- Rim of a 65 mm robot wheel, between a metal coupling and a glued rubber tyre.
- Datum: wheel's mid-plane z = 0, outward positive.
- Coupling: hexagon, 12 across flats, z = -11.5 to 8.5, with an M4 thread in its outer end. A set screw at z = -7.5, 3 mm across, stands 0.5 proud of one flat.
- M4 button screw with a 9 mm washer, together 3 high; the head must not pass z = 13.5.
- Tyre beads: 48.56 inside, from 9.2 to 11.7 each side of the mid-plane; sidewalls close over flanges 52 across, 26 apart overall.
- Foam ring between the beads: 48.5 inside, 16 wide.
- Load: 20 N weight, 0.98 N m peak.
- Indoors, knocks in the post; 30,000 a year.

The torque is small for a hexagon this size. Over six half-flats it makes about 2 MPa, so a plastic rim will do, and ABS is tough enough for knocks. It is injection moulded, with two slides for the bead grooves, which the main opening can't release.

Each groove lies between a flange and a low rib of 51 mm, so the bead is held from both sides while the glue sets. The barrel is about 1.5 thick.

The hub starts at z = -5.5, half a millimetre clear of the proud set screw. Its socket is 14 deep, 12.1 across at the floor and 12.4 at the mouth for draft, with a lead-in. The wall is 1.1 or more at the hexagon's corners. A 2 mm web at its end takes the wheel screw, whose head then ends level with the limit.

Ten spokes, 2.4 wide, deepen from 4 mm at the barrel to 8 at the hub, where bending is greatest.

The part in build123d (millimetres):

```python
"""Rim. Centred on z = 0, with the spokes at +Z."""

from math import radians, tan
from build123d import *

WHEEL_Y = 30.5
LEAD_IN = 0.3
HEX_AF = 12  # the 12 mm hexagon of model car wheels
COUPLING_Z = 19
COUPLING_L = 20
RIM_D, RIM_W, RIM_BORE = 52, 26, 45.6
BARREL_D, FLANGE_T, BEAD_W, RIB_D, RIB_T, RIB_SLOPE, RIM_DRAFT = 48.5, 1.2, 2.6, 51, 1, 0.1, 0.6
HUB_D, HUB_Z = 16.6, -5.5
HUB_WEB, HUB_HOLE_D, HEX_PLAY, LIP_FLARE = 2, 4.3, 0.1, 1.3
SPOKES, SPOKE_W, SPOKE_DEPTH, SPOKE_DRAFT, SPOKE_PHASE, SPOKE_BLEND_R = 10, 2.4, (8, 4), 2.5, 20, 0.6
HEX_FLOOR = COUPLING_Z + COUPLING_L - WHEEL_Y
SPOKE_FACE = HEX_FLOOR + HUB_WEB


def level(z):
    return Plane.XY.offset(z)


def turned(points):
    """A solid of revolution about Z from (radius, height) corners."""
    with BuildPart() as solid:
        with BuildSketch(Plane.XZ):
            with BuildLine():
                Polyline(*points, close=True)
            make_face()
        revolve(axis=Axis.Z)
    return solid.part


def hole(d, top, bottom, top_lead=0, bottom_lead=0):
    """The room of a hole along Z, with a 45 degree lead-in at either mouth."""
    upper = [(d / 2, top - top_lead), (d / 2 + top_lead, top)] if top_lead else [(d / 2, top)]
    lower = [(d / 2 + bottom_lead, bottom), (d / 2, bottom + bottom_lead)] if bottom_lead else [(d / 2, bottom)]
    return turned([(0, bottom), *lower, *upper, (0, top)])


def drafted(sketch, start, end, angle):
    """The sketch drawn from height start to end; it narrows on the way by the angle."""
    with BuildPart() as prism:
        extrude(sketch, abs(end - start), dir=(0, 0, 1))
        draft(prism.faces().filter_by(Plane.XY, reverse=True), Plane.XY, angle)
    return (prism.part if end > start else prism.part.mirror(Plane.XY)).translate((0, 0, start))


def spoke():
    inner, outer = HUB_D / 2 - 1, RIM_BORE / 2 + 0.5
    with BuildPart() as part:
        with BuildSketch(Plane.XZ):
            Polygon((inner, SPOKE_FACE - SPOKE_DEPTH[0]), (outer, SPOKE_FACE - SPOKE_DEPTH[1]), (outer, SPOKE_FACE), (inner, SPOKE_FACE), align=None)
        extrude(amount=SPOKE_W / 2, both=True)
        draft(part.faces().filter_by(Plane.XZ), level(SPOKE_FACE), -SPOKE_DRAFT)
    return part.part


half, seat, bore = RIM_W / 2, BARREL_D / 2, RIM_BORE / 2
rib = half - FLANGE_T - BEAD_W
lean = tan(radians(RIM_DRAFT))
side = [(seat, rib - RIB_T - RIB_SLOPE), (RIB_D / 2, rib - RIB_T), (RIB_D / 2, rib - RIB_SLOPE), (seat, rib),
        (seat, half - FLANGE_T - RIB_SLOPE), (RIM_D / 2, half - FLANGE_T), (RIM_D / 2, half - LEAD_IN), (RIM_D / 2 - LEAD_IN, half)]
waist = bore - (half + SPOKE_FACE) * lean
with BuildPart() as rim:
    add(turned([*side, (waist + LIP_FLARE, half), (waist, SPOKE_FACE), (bore, LEAD_IN - half), (bore + LEAD_IN, -half), *[(r, -z) for r, z in reversed(side)]]))
    with PolarLocations(0, SPOKES, SPOKE_PHASE):
        add(spoke())
    add(turned([(0, HUB_Z), (HUB_D / 2, HUB_Z), (HUB_D / 2 + (SPOKE_FACE - HUB_Z) * lean, SPOKE_FACE), (0, SPOKE_FACE)]))
    roots = rim.edges().filter_by(GeomType.LINE, reverse=True).filter_by(lambda e: e.bounding_box().size.Z > SPOKE_DEPTH[0] - 2)
    fillet(roots, SPOKE_BLEND_R)
    with BuildSketch(mode=Mode.PRIVATE) as hexagon:
        RegularPolygon((HEX_AF + HEX_PLAY) / 2 + (HEX_FLOOR - HUB_Z) * lean, 6, major_radius=False)
    add(drafted(hexagon.sketch, HUB_Z, HEX_FLOOR, RIM_DRAFT), mode=Mode.SUBTRACT)
    add(turned([(0, HUB_Z), (HEX_AF / 2 + 0.8, HUB_Z), (0, HUB_Z + HEX_AF / 2 + 0.8)]), mode=Mode.SUBTRACT)
    add(hole(HUB_HOLE_D, SPOKE_FACE, HEX_FLOOR), mode=Mode.SUBTRACT)

result = rim.part
```
